- Forms one row of wells in an agarose gel: 32 samples of 5 µl and one size marker. Rows repeat every 21 mm, and each sample needs 18 mm of clear run.
- Loading is by 8-channel pipette, tips 9 mm apart.
- Heights count from the casting tray's floor, widths from the row's middle. The gel is 4 to 5 mm deep and 170 mm wide, between cheeks 19 mm high. Wells keep a 1 mm floor.
- It hangs in a rack whose top is at 22.5 mm. The rack's opening is 148.6 mm wide and its outside 164 mm. At each end a slot 1.2 mm wide has its floor at 19 mm. A flat cover lies on the rack.
- The rack lifts it straight out of the set gel, against an estimated 1 N of suction.
- Agarose is poured at 50 °C; washing is by hand in warm water and mild detergent.
- 1,800 a year.

Pipette tips 9 mm apart can fill every second well, so I set the teeth at 4.5 mm. The 33 teeth then take 32 x 4.5 + 3 = 147 mm, which passes through the rack's opening.

Each tooth is 3 mm wide and 1 mm thick. In a 4 mm gel with a 1 mm floor, the well holds 3 x 1 x 3 = 9 µl, and 20 mm of run is left before the next row. The gaps reach 11.5 mm above the tray, well clear of the gel, so the wells can't join into one trough.

Such thin teeth get knocked in washing, so the comb is polycarbonate, tougher than acrylic. A 1 N push on one tip gives 1 x 9.75 / (3 x 1² / 6) = 20 MPa, against a strength of about 60.

It is routed from 1 mm sheet, with round roots to suit the cutter. The ears are 3.5 mm high and end flush under the cover. Their 0.75 mm inside corners just clear the opening's edges, so the ears lie flat.

CAD program (CadQuery, mm):

```python
"""Comb. The tips of the teeth are at y = 0."""

import cadquery as cq

COMB_T = 1
COMB_H = 21.5
TEETH, TOOTH_PITCH, TOOTH_W, TOOTH_L = 33, 4.5, 3, 10.5         # every second well takes a pipette tip at pitch 9
TOOTH_GAP, COMB_W = TOOTH_PITCH - TOOTH_W, (TEETH - 1) * TOOTH_PITCH + TOOTH_W
RACK_W = 164
SLOT_H = 3.5

rack = (
    cq.Workplane("XY", origin=(0, COMB_H - SLOT_H, 0))
    .box(RACK_W, SLOT_H, COMB_T, centered=(True, False, False))
)
gaps = (
    cq.Workplane("XY")
    .rarray(TOOTH_PITCH, 1, TEETH - 1, 1)
    .slot2D(2 * TOOTH_L, TOOTH_GAP, 90)
    .extrude(COMB_T)
)

comb = (
    cq.Workplane("XY")
    .box(COMB_W, COMB_H, COMB_T, centered=(True, False, False))
    .union(rack)
    # inner corners between the comb's body and its ears
    .edges("|Z")
    .edges(cq.selectors.BoxSelector(
        (-COMB_W / 2 - 1, COMB_H - SLOT_H - 1, -1),
        (COMB_W / 2 + 1, COMB_H - SLOT_H + 1, COMB_T + 1),
    ))
    .fillet(TOOTH_GAP / 2)
    .cut(gaps)
)

result = comb
```
